One side of a painting robot's pedestal is closed by a removable panel through which power and purge air enter. The pedestal is held under air pressure, 1 kPa at most, to keep solvent vapour out.

Seen from outside, with the datum at the panel's middle, x right and y up:

- The frame behind it has an opening of 350 × 258 and M4 threads at (0, ±138), (±155, ±138) and (±190, ±60). Foam lies between.
- Legs stand at x = ±205; the deck is 169 above the middle.
- Power socket at (−70, −66): its body is 34 × 84, its four 4.5 holes are at 32 × 103.
- Air union with an M14×1 stud at (115, −64).
- A blind grommet for a 40 hole at (0, −22) keeps a spare cable entry.
- Plugs are pulled and pushed at every change of site.
- 120 needed a year.

A flat plate does the whole job, so it is laser-cut from S235 without a bend. DC01, the usual steel for thin panels, is normally rolled only up to 3 mm, and this plate needs 4. Air pressure hardly loads it: 1 kPa on 350 × 258 mm is 90 N.

The threads set the thickness. At 4 mm the socket's M4 screws get nearly six turns and the air union four. Both can then be fitted from outside, with no loose nuts in a closed pedestal, and the plate stays stiff when someone tugs at the plug.

The outline is 398 × 294 with corners of 3, which leaves 6 mm to each leg. It overlaps the opening by 18 mm above and below and 24 mm at the sides, room for the foam and for ten 4.5 mm screw holes. The socket's window is 35 × 86, so its body drops in with 0.5 to 1 mm a side. The spare entry is a plain 40 mm hole.

CAD program (build123d, mm):

```python
"""Plug panel."""

import math
from collections import namedtuple
from build123d import *

STOCK = 3  # left on castings where they are machined
LEAD_IN = 0.5
SLOT_TRAVEL = 2  # a dowel's slot is so much longer than wide
PITCH = {3: 0.5, 4: 0.7, 5: 0.8, 6: 1, 8: 1.25, 10: 1.5, 12: 1.75}
CLEAR = {3: 3.4, 4: 4.5, 5: 5.5, 6: 6.6, 8: 9, 10: 11, 12: 13.5}
FITTINGS = {4: (10, 1), 8: (14, 1)}  # push-in bulkhead fittings: the thread for each tube
WAYS = {"+X": (1, 0, 0), "-X": (-1, 0, 0), "+Y": (0, 1, 0), "-Y": (0, -1, 0), "+Z": (0, 0, 1), "-Z": (0, 0, -1)}
Holes = namedtuple("Holes", "way level places d depth through pitch reamed counter")
Bore = namedtuple("Bore", "way level at d depth cored fit")
Skim = namedtuple("Skim", "way level at size cored")
Slot = namedtuple("Slot", "way level at toward d depth through")


def corners(w, h, at=(0, 0)):
    return [(at[0] + u * w / 2, at[1] + v * h / 2) for u, v in ((1, 1), (-1, 1), (-1, -1), (1, -1))]


def tapped(way, level, places, d, depth, through=False, pitch=None):
    return Holes(way, level, places, d, depth, through, pitch or PITCH[d], False, None)


def drilled_depth(h):
    """How deep a hole has the drill's full diameter."""
    return h.depth + (1 if h.through else math.ceil(3 * h.pitch) if h.pitch else 0.5)


PLUG_HOLES = (32, 103)
PLUG_WINDOW = (35, 86)
PEDESTAL_W, PEDESTAL_D, DECK_Z, DECK_T = 700, 510, 435, 12
LEG = 50
RAIL = 40
LONG_RAIL = PEDESTAL_W - 2 * LEG
SHORT_RAIL = PEDESTAL_D - 2 * LEG
RAIL_Z = (105, DECK_Z - DECK_T - RAIL / 2)
PLUG_PANEL_T = 4
PANEL_LAP = 18
PANEL_GAP = 6
PANEL_H = RAIL_Z[1] - RAIL_Z[0] - RAIL + 2 * PANEL_LAP
PANEL_SCREW_RISE = 11  # from a rail's middle toward its panel
PANEL_SCREW_X = {LONG_RAIL: (-250, -125, 0, 125, 250), SHORT_RAIL: (-155, 0, 155)}
STILE_W = 30
STILE_SCREW_Z = (-60, 60)
PANEL_PLUG, PANEL_FITTING = (-70, -66), (115, -64)
PANEL_SPARE = (0, -22)
SPARE_HOLE = 40
PANEL_PLACES = {length: [(x, s * ((RAIL_Z[1] - RAIL_Z[0]) / 2 - PANEL_SCREW_RISE)) for x in xs for s in (1, -1)]
                + [(s * (length - STILE_W) / 2, z) for z in STILE_SCREW_Z for s in (1, -1)] for length, xs in PANEL_SCREW_X.items()}
PLUG_PANEL_HOLES = [tapped("+Z", PLUG_PANEL_T, corners(*PLUG_HOLES, PANEL_PLUG), 4, PLUG_PANEL_T, True),
                    tapped("+Z", PLUG_PANEL_T, [PANEL_FITTING], FITTINGS[8][0], PLUG_PANEL_T, True, FITTINGS[8][1])]


def point(way, level, at):
    u, v = at
    return Vector({"X": (level, u, v), "Y": (u, level, v), "Z": (u, v, level)}[way[1]])


def facing(way, level, at=(0, 0)):
    """The plane of a face, looking out of it."""
    return Plane(point(way, level, at), x_dir=(0, 1, 0) if way[1] == "X" else (1, 0, 0), z_dir=WAYS[way])


def section(points, plane=Plane.XZ):
    return plane * Face(Wire.make_polygon([(u, v, 0) for u, v in points]))


def slab(w, h, r=0, plane=Plane.XY):
    with BuildSketch(plane) as sketch:
        RectangleRounded(w, h, r) if r else Rectangle(w, h)
    return sketch.sketch


def disc(d, plane=Plane.XY):
    with BuildSketch(plane) as sketch:
        Circle(d / 2)
    return sketch.sketch


def hole_shape(h):
    core, deep = (h.d - h.pitch if h.pitch else h.d - 0.2 if h.reamed else h.d) / 2, drilled_depth(h)
    points = [(h.d / 2, 0)]
    if h.counter:
        wide, sunk = h.counter
        points = [(wide / 2, 0), (wide / 2, -sunk), (h.d / 2, -sunk)] if sunk else [(wide / 2, 0), (h.d / 2, (h.d - wide) / 2)]
    if h.through:
        points += [(h.d / 2, -deep), (0, -deep)]
    else:
        points += ([(h.d / 2, -h.depth), (core, -h.depth)] if h.pitch else [(h.d / 2, -deep)]) + [(core, -deep), (0, -deep - 0.6 * core)]
    return Solid.revolve(section([(0, 0)] + points), 360, Axis.Z)


def slot_outline(slot):
    middle = point(slot.way, slot.level, slot.at)
    with BuildSketch(Plane(middle, x_dir=point(slot.way, slot.level, slot.toward) - middle, z_dir=WAYS[slot.way])) as sketch:
        SlotCenterToCenter(SLOT_TRAVEL, slot.d)
    return sketch.sketch


def machine(*cuts):
    """Takes off what the cutters take: skimmed faces, bores with their lead-in, dowel slots and holes."""
    for cut in cuts:
        if isinstance(cut, Skim):
            plane = facing(cut.way, cut.level, cut.at)
            area = slab(cut.size[0] + 2, cut.size[1] + 2, 0, plane) if isinstance(cut.size, tuple) else disc(cut.size + 2, plane)
            extrude(area, STOCK + 1, mode=Mode.SUBTRACT)
        elif isinstance(cut, Bore):
            r, lead = cut.d / 2, LEAD_IN * cut.fit
            mouth = [(r + lead, 0), (r, -lead)] if lead else [(r, 0)]
            shape = Solid.revolve(section([(0, 0), *mouth, (r, -cut.depth), (0, -cut.depth)]), 360, Axis.Z)
            add(shape.moved(facing(cut.way, cut.level, cut.at).location), mode=Mode.SUBTRACT)
        elif isinstance(cut, Slot):
            extrude(slot_outline(cut), -cut.depth, mode=Mode.SUBTRACT)
        else:
            shape = hole_shape(cut)
            add([shape.moved(facing(cut.way, cut.level, at).location) for at in cut.places], mode=Mode.SUBTRACT)


def cut_holes(places, d):
    with Locations(*places):
        Circle(d / 2, mode=Mode.SUBTRACT)


def panel_outline(length):
    with BuildSketch() as sketch:
        RectangleRounded(length - 2 * PANEL_GAP, PANEL_H, 3)
        cut_holes(PANEL_PLACES[length], CLEAR[4])
    return sketch.sketch


with BuildPart() as part:
    extrude(panel_outline(SHORT_RAIL), PLUG_PANEL_T)
    extrude(slab(*PLUG_WINDOW, 3, facing("+Z", 0, PANEL_PLUG)), PLUG_PANEL_T, mode=Mode.SUBTRACT)
    extrude(disc(SPARE_HOLE, facing("+Z", 0, PANEL_SPARE)), PLUG_PANEL_T, mode=Mode.SUBTRACT)
    machine(*PLUG_PANEL_HOLES)

result = part.part
```
